Design the rear half of a robot's camera head. Datum: the tilt axis at the head's middle.

- It meets the front half in the plane of the axis. The outline there is 198 mm wide, from 34 mm below to an arched crown 92 mm above, with shoulders at 61 mm.
- The front half has four bosses, 6.2 mm across, for 2.9 mm tapping screws. They end 30 mm ahead of the axis, at (±80, 42) and (±84, -19).
- All four screws are driven from behind.
- A neck 32 mm across enters from below; the head tilts ±30° round it.
- The head sinks into an opening that reaches 101 mm to each side and 51 mm behind the axis. Leads inside need room to 36 mm behind it, and the lead of the tilt motor, which stands still while the head tilts, to 43 mm at full tilt, measured in the head.
- Loads are knocks by hand. It is painted and seen from all sides.
- 200 a year, from a tool without slides.

Round edges outside and deep tubes inside make this a moulding even at 200 a year. ABS takes paint well. The wall is 3 mm, and the shell ends 49 mm behind the axis, 2 mm inside the opening. Its inside lies 46 mm behind the axis, which leaves 3 mm to the tilt motor's lead at full tilt.

The bosses lie 30 mm ahead of the seam, so four tubes reach across to them. Each ends in a 2 mm socket that slips over its boss and lines up the halves. The screw's head bears on a 3 mm floor at the bottom of the tube, so it clamps boss and tube directly and doesn't bend the shell. The tubes' walls are about 1.8 mm, thin enough beside the 3 mm skin to limit sink marks.

Skin and tubes draft 1° along the pull. The neck's slot is 40 mm wide at the seam and as long, for the full tilt. Its edges lean 4°, so the two tool halves shut on each other there and no slide is needed.

The part in CadQuery (millimetres):

```python
"""Head rear. Four tubes reach across to the front shell's bosses, and sit on their tips."""

import math
import cadquery as cq

BACK = (0, 1, 0)
SIDES = (-1, 1)


def mirrored(*points):
    """The points and their twins on the other side."""
    return [(side * p[0], *p[1:]) for p in points for side in SIDES]


HEAD_W, HEAD_D, HEAD_BELOW, HEAD_SHOULDER, HEAD_CROWN, HEAD_EDGE, HEAD_WALL = 198, 98, 34, 61, 92, 12, 3
HEAD_DRAFT = 1
BOSS_D = 6.2
SCREW_WELL = 6.4
NECK_CLEAR, SHUT_OFF = 4, 4  # beside the neck at the seam, and the lean of the slot's edges, along which the mould shuts steel on steel
TILT_RANGE = 30
NECK_D = 32
CHEEK_FRONT = 30
HEAD_BOSSES = mirrored((80, 42), (84, -19))


def facing_back(y):
    """An upright workplane at y that looks to the rear."""
    return cq.Workplane(cq.Plane(origin=(0, y, 0), xDir=(-1, 0, 0), normal=BACK))


def holes(d, y, depth):
    return facing_back(y).pushPoints(HEAD_BOSSES).circle(d / 2).extrude(depth)


def head_body(inset):
    """Half of an arched slab with round edges, about the tilt axis: from the seam to the rear."""
    half, rise = HEAD_W / 2, HEAD_CROWN - HEAD_SHOULDER
    arch = (half**2 + rise**2) / (2 * rise)
    x, bottom = half - inset, inset - HEAD_BELOW
    shoulder = HEAD_CROWN - arch + math.sqrt((arch - inset) ** 2 - x**2)
    face = (
        cq.Sketch()
        .segment((-x, bottom), (x, bottom))
        .segment((x, shoulder))
        .arc((0, HEAD_CROWN - inset), (-x, shoulder))
        .close()
        .assemble()
        .vertices("<Y")
        .fillet(15 - inset)
        .reset()
        .vertices(">Y")
        .fillet(24 - inset)
        .reset()
    )
    return (
        facing_back(0)
        .placeSketch(face)
        .extrude(HEAD_D / 2 - inset, taper=HEAD_DRAFT)
        .faces(">Y")
        .edges()
        .fillet(HEAD_EDGE - inset)
    )


def pins(d, y, length):
    """Bosses, or the steel that cores them: they grow with their draft."""
    return facing_back(y).pushPoints(HEAD_BOSSES).circle(d / 2).extrude(length, taper=-HEAD_DRAFT)


def neck_slot():
    """Half of the slot in which the neck swings."""
    swing = HEAD_BELOW * math.tan(math.radians(TILT_RANGE)) + NECK_D / 2 / math.cos(math.radians(TILT_RANGE)) + 2
    mouth = NECK_D / 2 + NECK_CLEAR
    end = mouth - swing * math.tan(math.radians(SHUT_OFF))
    return (
        cq.Workplane("XY", origin=(0, 0, -HEAD_BELOW - 1))
        .polyline([(-mouth, 0), (mouth, 0), (end, swing), (-end, swing)])
        .close()
        .extrude(HEAD_WALL + 3)
        .edges("|Z")
        .edges(">Y")
        .fillet(NECK_D / 2)
    )


def screw_wells():
    return pins(SCREW_WELL, HEAD_WALL - CHEEK_FRONT, HEAD_D / 2 + CHEEK_FRONT)


tips = -CHEEK_FRONT - 2
result = (
    head_body(0)
    .cut(head_body(HEAD_WALL))
    .union(pins(SCREW_WELL + 3.6, tips, HEAD_D / 2 + CHEEK_FRONT + 0.5))
    .cut(neck_slot())
    .cut(screw_wells())
    .cut(holes(BOSS_D + 0.4, tips, 2))
    .cut(holes(3.4, tips, HEAD_WALL + 3))
)
```
